A pool cleaner turns its hose by a step, then leaves it free to unwind. This wheel times the steps; it turns steadily at about 1.4 rpm.

Datum: the face toward the turbine housing, z away from it. Seen from +z, the wheel turns clockwise.
- Fixed on a 4 mm square shaft end, 7.6 mm long, with its corners on a 5 mm circle.
- Moves an idler of 14 teeth, module 1, addendum 1.2 mm, 30.5 mm away, z = −0.6 to 6.4. Each turn must advance it by about 14 teeth, then release it fully.
- The idler may have stopped at any angle, so teeth can meet tip to tip; the drive must not jam.
- Torque up to 0.8 N m.
- A fixed bearing ends at z = −0.2.
- The turbine's window, 34 mm across, lies behind and should stay visible.
- Pool water, no lubricant; 30,000 a year.

For a step and a rest, the wheel has the pitch of 47 teeth at module 1 but carries only 14, in one run. The other 33 places are bare rim, which clears the idler.

The hard moment is the first contact. The first two teeth are low, with tips at 23.1 and 23.8 mm radius against 24.5 for the rest. A 2 mm slit ahead of the run frees the rim under the first seven teeth as a sprung tongue. A tooth that meets the idler tip to tip ducks under it, and the next one picks the idler up. The tongue is about 20 mm long, 2.9 mm deep and 4 mm wide, so as a straight beam it gives roughly 8 N/mm at its end.

Acetal suits both the spring and the unlubricated teeth. The wheel is moulded from one side. Three 4 mm spokes, one at the tongue's root, leave the window in view. The hub's square bore is 3.92 mm, a press fit over the full 7.6 mm.

CAD program (CadQuery, mm):

```python
"""Interval wheel."""

import math
import cadquery as cq

DRAFT = 0.75
PRESS = 0.08
BACKLASH = 0.25
GEAR_HUB_D = 9
SHAFT_D = 5
SHAFT_SQUARE = 4
SQUARE_L = 7.6
STEER_MODULE = 1
INTERVAL_TEETH = 47
RUN, LEAD_ADDENDA, SPRUNG_TEETH, SLIT_W = range(-7, 7), (-0.4, 0.3), 7, 2  # the interval wheel's teeth, and how low the first two are
STEER_DEDENDUM = 1.4
INTERVAL_T = 4
INTERVAL_RIM_R = 19.2
SPOKES = 3
SPOKE_W = 4
SPOKE_T = 3
SPOKE_ANGLE = (RUN[0] + SPRUNG_TEETH - 0.5) * 360 / INTERVAL_TEETH + math.degrees(SPOKE_W / 2 / INTERVAL_RIM_R)  # the first spoke, at the tongue's root


def slope(length, angle=DRAFT):
    return length * math.tan(math.radians(angle))


def polar(radius, angle):
    return radius * math.cos(math.radians(angle)), radius * math.sin(math.radians(angle))


def peg(diameter, z0, z1):
    """A round boss or hole of that diameter at z0, which widens by the draft toward z1."""
    length = abs(z1 - z0)
    return cq.Solid.makeCone(diameter / 2, diameter / 2 + slope(length), length, cq.Vector(0, 0, z0), cq.Vector(0, 0, z1 - z0))


def spur(module, teeth, kept, addendum=1.0, dedendum=1.25, lead=()):
    """Involute teeth of 20 degrees, tooth 0 on +x; kept: the teeth that a partly toothed wheel has; lead: the addenda of its first teeth."""
    pitch, pressure = module * teeth / 2, math.radians(20)
    base, root = pitch * math.cos(pressure), pitch - module * dedendum

    def involute(r):
        a = math.acos(min(base / r, 1))
        return math.tan(a) - a

    thick = module * math.pi / 2 - BACKLASH * module / 2

    def half(r):
        return math.degrees(thick / (2 * pitch) + involute(pitch) - involute(r))

    kept = list(kept)
    outline = cq.Workplane("XY").moveTo(*polar(root, 360 * kept[0] / teeth - half(root)))
    for k, following, high in zip(kept, [*kept[1:], kept[0] + teeth], [*lead, *[addendum] * teeth]):
        here, there, tip = 360 * k / teeth, 360 * following / teeth, pitch + module * high
        middle = (root + tip) / 2
        outline = (
            outline.threePointArc(polar(middle, here - half(middle)), polar(tip, here - half(tip)))
            .lineTo(*polar(tip, here + half(tip)))
            .threePointArc(polar(middle, here + half(middle)), polar(root, here + half(root)))
            .threePointArc(polar(root, (here + there) / 2), polar(root, there - half(root)))
        )
    return outline.close()


def square(play, length):
    """The square on each end of the cross shaft, or with play the bore that keys a wheel to it."""
    return (
        cq.Workplane("XY")
        .circle((SHAFT_D + play) / 2)
        .extrude(length)
        .intersect(cq.Workplane("XY").rect(SHAFT_SQUARE + play, SHAFT_SQUARE + play).extrude(length))
    )


def make_interval_wheel():
    """One run of teeth steers the hose once a turn. The rim is slit ahead of the run, so that its first half is a sprung tongue:
    a tooth that meets one of the idler's tip to tip ducks under it, and the next picks the idler up."""
    pitch = 360 / INTERVAL_TEETH
    rim = (
        spur(STEER_MODULE, INTERVAL_TEETH, RUN, dedendum=STEER_DEDENDUM, lead=LEAD_ADDENDA)
        .extrude(INTERVAL_T)
        .cut(peg(2 * INTERVAL_RIM_R, 0, INTERVAL_T))
    )
    slit = (
        cq.Workplane("XY")
        .moveTo(INTERVAL_RIM_R, 0)
        .rect(INTERVAL_RIM_R, SLIT_W)
        .extrude(INTERVAL_T, taper=-DRAFT)
        .rotate((0, 0, 0), (0, 0, 1), (RUN[0] - 1) * pitch)
    )
    spokes = (
        cq.Workplane("XY")
        .polarArray(INTERVAL_RIM_R / 2 + 1.5, SPOKE_ANGLE, 360, SPOKES)
        .rect(INTERVAL_RIM_R - 1, SPOKE_W)
        .extrude(SPOKE_T)
    )
    return (
        rim.cut(slit)
        .union(spokes)
        .union(cq.Workplane(obj=peg(GEAR_HUB_D + 0.5, SQUARE_L, 0)))
        .cut(square(-PRESS, SQUARE_L))
    )


result = make_interval_wheel()
```
